This bracket hangs on the left shoulder's pitch drive and holds the roll drive. Datum: the point where both axes cross; x outward, y back, z up.

- Pitch output: face at x = −62; six M4 on a 27 circle, first on +y; 4 mm dowel on the z line; 16 mm hub, 2 proud. Its screws must be reached from outside.
- Roll drive: 72 round, front at y = −29, output forward. Its bearing ring, 60 outside, stands 2 proud and must be clamped down to 50 inside. Six M3 on a 66 circle, first on +z.
- Arm bracket: turns in front of y = −35.
- Arm cover: swings round it, 10° in and 150° out from hanging, leaving 82 across, and a slot for whatever reaches the body: from y = −21.5 backward and, as the arm hangs, from z = −36.5 up.
- Body: a light ring stands round the pitch output, 73 inside and 84 outside, out to x = −55. The chest round it reaches x = −52.
- A flat lead, 7 × 2.4, leaves the hub and turns back along y.

Each drive gives 31 N m rated, 70 peak. 300 a year.

Two drives at right angles have to share a small space, so the bracket is a thin sleeve with a short neck, milled from 7075 billet.

The sleeve is 80 mm outside and bored 73. Its front wall is 5 mm thick, with a 60.04 mm seat for the bearing ring and a 50 mm opening. It ends at y = −34. Sunk screws keep the 1 mm to the turning arm free.

The neck is 40 mm wide, to pass the cover's slot, and ends in a 7 mm pad on the pitch output. It is hollow, so the lead can turn back beside the drive. Two webs, 2.5 × 40 mm and 43.5 apart, remain next to the pad. The roll drive's peak loads them with 70,000 / 43.5 / 100 = 16 MPa. A gusset rises above the neck.

A slot 34 mm high in the outer side lets a driver reach the pad's screws.

The part in FreeCAD (millimetres):

```python
"""Shoulder cradle left."""

import math
import FreeCAD as App
import Part
from FreeCAD import Vector

CLEAR = {2: 2.4, 2.5: 2.9, 3: 3.4, 4: 4.5, 5: 5.5, 6: 6.6, 8: 9}  # ISO 273, medium
LEAD_IN, FAR = 0.4, 500
X, Y = Vector(1, 0, 0), Vector(0, 1, 0)


def polar(r, angle):
    return r * math.cos(math.radians(angle)), r * math.sin(math.radians(angle))


def edges_at(shape, x, z):
    """The edges along y through the corner (x, z)."""
    return [e for e in shape.Edges if e.CenterOfMass.distanceToPoint(Vector(x, 0, z)) < 0.01]


def hole(at, way, d, depth):
    return Part.makeCylinder(d / 2, depth, at, way)


def coned(at, way, d, depth, mouth):
    """A hole with a 90 degree mouth."""
    cone = Part.makeCone(mouth / 2, d / 2, (mouth - d) / 2, at, way)
    return hole(at, way, d, depth).fuse(cone)


def countersunk(at, way, size, depth):
    return coned(at, way, CLEAR[size], depth, 2.24 * size)  # ISO 10642


def seat(at, way, d, depth):
    return coned(at, way, d, depth, d + 2 * LEAD_IN)


SIX = range(0, 360, 60)
DOWELS = (90, 270)

SPIGOT = 2
PRESS = 0.01
SLIP = 0.04
NIP = 0.03
SMALL = {
    "d": 72,  # housing
    "pilot": 60,
    "mount": (3, 66),  # thread, bolt circle
    "hub": 16,
    "output": (4, 27),  # thread, bolt circle
    "dowel": 4,
    "shoulder": 50,  # bore of the faces that clamp its outer ring
}

SMALL_WALL = 5
SMALL_PAD = 7
SHOULDER_REACH = 62
SLEEVE_D, CRADLE_NECK, CRADLE_CHANNEL, CRADLE_SLOT = 80, 23, 20.5, 17
ROLL_FACE, CRADLE_BACK = -29, 31


def drive_seat(s, t):
    """Pilot bore and screw holes in a wall t thick that lies against the housing's front."""
    face = Vector(0, ROLL_FACE, 0)
    tools = [seat(face, -Y, s["pilot"] + SLIP, SPIGOT - NIP), hole(face, -Y, s["shoulder"], t)]
    thread, pcd = s["mount"]
    for angle in SIX:
        z, x = polar(pcd / 2, angle)
        tools.append(countersunk(Vector(x, ROLL_FACE - t, z), Y, thread, t))
    return tools


def output_seat(s, t):
    """Pilot bore, dowel holes and screw holes in a wall t thick that lies against the output. The one dowel takes either of the two holes."""
    tools = [seat(Vector(-SHOULDER_REACH, 0, 0), X, s["hub"], t)]
    thread, pcd = s["output"]
    for angles, d in ((DOWELS, s["dowel"] + 2 * PRESS), (SIX, CLEAR[thread])):
        for angle in angles:
            tools.append(hole(Vector(-SHOULDER_REACH, *polar(pcd / 2, angle)), X, d, t))
    return tools


def make_shoulder_cradle():
    end, floor = 20, ROLL_FACE - SMALL_WALL
    length = CRADLE_BACK - ROLL_FACE
    r = SLEEVE_D / 2
    sleeve = Part.makeCylinder(r, CRADLE_BACK - floor, Vector(0, floor, 0), Y)

    corners = [(-SHOULDER_REACH, -CRADLE_NECK), (0, -CRADLE_NECK), (0, r - 1), (-49, 52), (-49, CRADLE_NECK), (-SHOULDER_REACH, CRADLE_NECK)]
    points = [Vector(x, -end, z) for x, z in corners]
    neck = Part.Face(Part.makePolygon(points + points[:1])).extrude(Vector(0, 2 * end, 0))
    neck = neck.makeFillet(3, edges_at(neck, -49, 52))
    neck = neck.fuse(Part.makeCylinder(r, 2 * end, Vector(0, -end, 0), Y)).removeSplitter()
    # the sharp inside corners rounded for the cutter
    inside = edges_at(neck, -math.sqrt(r**2 - CRADLE_NECK**2), -CRADLE_NECK) + edges_at(neck, -49, CRADLE_NECK)
    neck = neck.makeFillet(5.5, inside)
    cradle = sleeve.fuse(neck).removeSplitter()

    bore = Part.makeCylinder((SMALL["d"] + 1) / 2, length, Vector(0, ROLL_FACE, 0), Y)
    left = SMALL_PAD - SHOULDER_REACH
    channel = Part.makeBox(-left, length, 2 * CRADLE_CHANNEL, Vector(left, ROLL_FACE, -CRADLE_CHANNEL))
    channel = channel.makeFillet(5.5, [e for e in channel.Edges if e.BoundBox.YLength > length - 0.01 and e.CenterOfMass.x < left + 0.01])
    cradle = cradle.cut(bore.fuse(channel).removeSplitter())
    slot = Part.makeBox(FAR, CRADLE_BACK + CRADLE_SLOT, 2 * CRADLE_SLOT, Vector(0, -CRADLE_SLOT, -CRADLE_SLOT))
    cradle = cradle.cut(slot)  # the driver's way to the screws

    for tool in drive_seat(SMALL, SMALL_WALL) + output_seat(SMALL, SMALL_PAD):
        cradle = cradle.cut(tool)
    return cradle.removeSplitter()


result = make_shoulder_cradle()
Part.show(result)
```
